This piece joins a feeder's vibrating platform to its leaf springs and carries the magnet's armature. It shakes 0.25 mm each way at 55 Hz, and the whole moving mass should stay near 0.6 kg.

Datum: the bar's underside, at the front springs' plane; x rearward. Two spring packs, 22 mm wide, meet its front and rear faces at x = 0 and 100, leaning 20° rearward. Each is clamped over 16 mm by two M4 screws 11 mm apart, and the leaves' upper ends need a square stop.

The platform lies 33 mm up, with countersunk M4 holes at x = 32 and 64. A lid's underside is 24.5 mm up, with an opening of 56 × 26 mm about x = 48. The armature hangs below x = 48, with M4 threads 11 mm apart across. A 5 mm dowel stands out of the far side at x = 65.8, 9 mm up. An earth ring and a wire clip need M3 threads on the near side.

Worst load: 100 N down on the platform at x = 206. Build 300 a year.

Weight decides the material. In aluminium 6061-T6 the bar weighs about 0.15 kg; steel would nearly triple that and lower the resonance. It is milled from solid bar.

The body is 22 mm wide, like the leaves, and 18 mm high. The spring seats are cut at 20° and each ends in a 2.2 mm ledge. The leaves butt there, which squares the packs and levels the platform.

A neck 52 mm long rises through the lid with 2 mm to spare all round. Its 6.5 mm root fillets end at the lid's underside. The 100 N load acts 132 mm behind the neck's rear edge, 13,200 N mm. The front platform screw, 42 mm from that edge, takes about 300 N, easy for an M4.

The armature's screws drop in from above through 8 mm counterbores, which leave 5 mm of metal under their heads. The dowel's bore is 4.98 mm for a press fit. The neck's top and the earth seat stay free of anodising.

CAD program (CadQuery, mm):

```python
"""Drive bar."""

from math import cos, radians, sin, tan
import cadquery as cq

BAR_T = 20
PIN_SEAT = 4.98
SHORT_M3 = (3, 7)
TAP_M4 = (4, 8.5)
CLEAR = {3: 3.4, 4: 4.5, 5: 5.5}
PITCH = {3: 0.5, 4: 0.7, 5: 0.8, 12: 1}
COUNTERBORE = {3: 6.5, 4: 8, 5: 10}
CLIP_REACH = 9
DECK_X = 38
DECK_H = 149
DECK_T = 6
NECK_X, DECK_SCREW_PITCH = 112, 32
LEAN, RISE, SPAN, DRIVE_X, DRIVE_W = 20, 48, 100, 102, 22
MASS_H = 42
MASS_W = 25
DRIVE_H = 18
NECK_L = 52
NECK_R = 6.5
CLAMP_L = 16
CLAMP_T = 3
CLAMP_PITCH = 11
LEDGE = 2.2
AIR_GAP = 0.8
ARMATURE_T = 8
ARMATURE_GRIP = 5
LIMIT_X = 13
LIMIT_Y = 33
STRAP_X, STRAP_CLIP_X, STRAP_Z = 75, 95, 13.5  # the deck's earth strap, on the drive bar's near side
UP = cq.Vector(sin(radians(LEAN)), 0, cos(radians(LEAN)))  # along the leaves
PULL = cq.Vector(UP.z, 0, -UP.x)  # the magnet draws the platform back and down
SLOPE = tan(radians(LEAN))
NECK_AT, NECK_H = DECK_X + NECK_X - DRIVE_X, DECK_H - DECK_T - BAR_T - MASS_H - RISE
SIDES = (-1, 1)


def seats(along):
    """The front and rear spring seats of a block, z out of the metal."""
    return [cq.Plane(UP * along + cq.Vector(x, 0, 0), UP, PULL * s) for x, s in zip((0, SPAN), SIDES)]


DRIVE_SEATS = seats(CLAMP_L / 2)
NECK_TOP = cq.Plane.named("XY", (0, 0, NECK_H))
NEAR_SIDE = cq.Plane.named("XZ", (0, -DRIVE_W / 2, 0))
CLAMP_HOLES = [(0, s * CLAMP_PITCH / 2) for s in SIDES]
NECK_HOLES = [(NECK_AT + s * DECK_SCREW_PITCH / 2, 0) for s in SIDES]
ARMATURE_SEATS = [(NECK_AT, s * CLAMP_PITCH / 2) for s in SIDES]
LIMIT_HOLE = (NECK_AT + ARMATURE_T / 2 + AIR_GAP + LIMIT_X, LIMIT_Y - RISE / 2)
STRAP_HOLES = [(STRAP_X, STRAP_Z), (STRAP_CLIP_X, STRAP_Z - CLIP_REACH)]


def bore(plane, points, d, depth):
    return cq.Workplane(plane).pushPoints(points).circle(d / 2).extrude(-depth)


def tap(plane, points, d, depth):
    """Blind threads, drilled three pitches deeper."""
    return bore(plane, points, d, depth).union(bore(plane, points, d - PITCH[d], depth + 3 * PITCH[d]))


front, rear = -LEDGE / UP.z, SPAN + LEDGE / UP.z
neck_front, neck_rear = NECK_AT - NECK_L / 2, NECK_AT + NECK_L / 2

bar = (
    cq.Workplane("XZ")
    .polyline([
        (front, 0),
        (rear, 0),
        (rear + DRIVE_H * SLOPE, DRIVE_H),
        (neck_rear, DRIVE_H),
        (neck_rear, NECK_H),
        (neck_front, NECK_H),
        (neck_front, DRIVE_H),
        (front + DRIVE_H * SLOPE, DRIVE_H),
    ])
    .close()
    .extrude(DRIVE_W / 2, both=True)
    .edges("|Y")
    .edges(cq.selectors.BoxSelector(
        (neck_front - 1, -DRIVE_W, DRIVE_H - 1),
        (neck_rear + 1, DRIVE_W, DRIVE_H + 1),
    ))
    .fillet(NECK_R)
)

# Each spring seat ends at a ledge; the leaves' ends butt on it, which squares the packs and levels the deck.
for seat in DRIVE_SEATS:
    bar = bar.cut(
        cq.Workplane(seat)
        .center(-CLAMP_L / 2, 0)
        .box(2 * CLAMP_L, MASS_W, CLAMP_T, centered=(True, True, False))
    )
    bar = bar.cut(tap(seat, CLAMP_HOLES, *TAP_M4))

bar = bar.cut(tap(NECK_TOP, NECK_HOLES, *TAP_M4))
bar = bar.cut(tap(NEAR_SIDE, STRAP_HOLES, *SHORT_M3))
bar = (
    bar.copyWorkplane(cq.Workplane(NECK_TOP))
    .pushPoints(ARMATURE_SEATS)
    .cboreHole(CLEAR[4], COUNTERBORE[4], NECK_H - ARMATURE_GRIP)
)
bar = bar.cut(bore(NEAR_SIDE, [LIMIT_HOLE], PIN_SEAT, DRIVE_W))

result = bar
```
